A robot's vacuum blower draws through a square aluminium tube that serves as its manifold. Cardboard dust settles inside, so both ends of the tube must open for cleaning. This part closes the tube's end and carries a removable lid. Two to a robot, 800 a year.

- Tube: 150 mm square outside, 8 mm wall, 10 mm corner radius, of weldable aluminium. The joint to it is permanent and airtight.
- Lid: 144 mm square, 3 thick, on a 0.5 mm paper gasket, held by four M8 × 12 screws at (±52, ±52) from the tube's centre.
- Opening: wide enough for a hand with a cloth.
- Suction: up to 0.25 bar below the air outside.
- Nothing may stand out beyond the tube's sides.

The end has to weld to an aluminium tube, so it is 6061-T6 plate, laser-cut to the tube's own outline: 150 square with 10 mm corners. The edges lie flush, and a TIG seam runs round the outside. Its bead would stand out beyond the tube's sides, so it is ground flush. On square edges that would take most of the seam away, so the tube's end is first bevelled 3 mm deep all round, and the seam fills this groove.

I choose 10 mm thickness for the threads. The M8 screws pass 3.5 mm of lid and gasket and have 8.5 left, all of which engages. Suction hardly loads the plate: 0.025 N/mm² on the tube's 134 mm square opening is 450 N.

The port is 100 across. That admits a hand. The laser leaves both rims of the port sharp, and they could cut the hand that cleans, so each gets a 1 mm chamfer. At least 21 mm of flat face remain under the lid for the gasket. Between port and screw there are about 19 mm of metal.

The threads go right through, as blind ones would be too short. They open into the vacuum, so the screws go in with threadlocker, which seals them.

The model, in CadQuery:

```python
"""Manifold end."""

import cadquery as cq

LEAD_IN = 1

MANIFOLD = (150, 8, 10)
MANIFOLD_END_T = 10
MANIFOLD_PORT_D = 100
MANIFOLD_LID_SCREWS = 8

# A rounded plate
result = (
    cq.Workplane("XY")
    .box(MANIFOLD[0], MANIFOLD[0], MANIFOLD_END_T, centered=(True, True, False))
    .edges("|Z")
    .fillet(MANIFOLD[2])
)

# Each lead-in chamfers a rim of the port for the hand that cleans
result = (
    result.faces(">Z")
    .workplane(origin=(0, 0, MANIFOLD_END_T))
    .hole(MANIFOLD_PORT_D)
    .edges(cq.selectors.RadiusNthSelector(-1))
    .chamfer(LEAD_IN)
)

# Tapped holes for the lid's screws
result = (
    result.faces(">Z")
    .workplane(origin=(0, 0, MANIFOLD_END_T))
    .rarray(2 * 52, 2 * 52, 2, 2)
    .hole(MANIFOLD_LID_SCREWS)
)
```
